In a bicycle shifter, a pawl on the lever pushes a ratchet round to pull the wire. The ratchet is 2 mm thick, with a root radius of 9.3 mm and a tip radius of 11.1 mm; the tooth's face is radial. The pawl turns on a 3.05 mm pin on the lever, 10 mm from the ratchet's axis measured along the tooth's face and 8.8 mm to the side of it. The push is up to 305 N. A fixed flat wall lies on the pin's far side from the tooth, within 5° of parallel to the tooth's face and 6.8 mm from the pin's centre at rest. When the lever is drawn back 15°, that distance shrinks to 4.7 mm, and the wall must then tip the pawl off the ratchet, but must not touch it at rest. A 0.4 mm spring wire presses on the pawl 5.5 mm from the pin. The yearly need is 300,000.

Nose and eye both wear, so the pawl is 16MnCr5, fine-blanked for square edges and case-hardened to 58 HRC. It is 2 mm thick, like the ratchet.

The nose is square to the tooth, 8.8 mm from the eye. The push then runs through the pin's centre and neither lifts the pawl nor jams it. The body has to bow outward round the ratchet's root, so it is bent as well as pressed. At its 4.1 mm waist, 305 N gives about 160 MPa.

A tail on the other side of the eye reaches 6.1 mm toward the wall. That leaves 0.7 mm at rest, so play cannot hold the nose out of its tooth. As the lever is drawn back, the wall meets the tail after about 6° and tips the pawl some 9° by the end.

The eye is 3.2 mm, for 0.15 mm of play, in a boss of 3.6 mm radius. The spring's wire bears on the outer edge.

CAD program (FreeCAD, mm):

```python
"""Drive pawl."""

import FreeCAD as App
import Part
from FreeCAD import Vector

SHEET = 2
PIN_HOLE = 3.2
ROOT_R = 9.3
TOOTH_ROUND = 0.5
NOSE_LEAD = 0.2
DRIVE_REACH = 8.8
PIVOT_OUT = 10
PAWL_BOSS = 3.6
DRIVE_PAWL = [(2, -DRIVE_REACH, 0.8), (4.6, -5, 3), (3.5, 0.6, 0), (2.4, 2.6, 0), (-2.4, 7.2, 0.8),  # at rest the tail is clear of the wall, whatever the play
              (-2.8, 2.2, 0), (-2, -2.8, 0), (0.5, -4.8, 1.5)]


def rounded(corners, t):
    """The plate of thickness t within corners (x, y, radius), looking up."""
    points = [Vector(x, y, 0) for x, y, radius in corners]
    plate = Part.Face(Part.makePolygon(points + points[:1])).extrude(Vector(0, 0, t))
    for x, y, radius in corners:
        if radius:
            middle = Vector(x, y, t / 2)
            edge = min(plate.Edges, key=lambda e: e.CenterOfMass.distanceToPoint(middle))
            plate = plate.makeFillet(radius, [edge])
    return plate


def pawl_nose(reach):
    """It lies on the ratchet's root, square against a tooth."""
    return ROOT_R - PIVOT_OUT - NOSE_LEAD, -reach, TOOTH_ROUND


t = SHEET

result = (
    rounded([pawl_nose(DRIVE_REACH), *DRIVE_PAWL], t)
    .fuse(Part.makeCylinder(PAWL_BOSS, t))
    .cut(Part.makeCylinder(PIN_HOLE / 2, t + 2, Vector(0, 0, -1)))
    .removeSplitter()
)
Part.show(result)
```
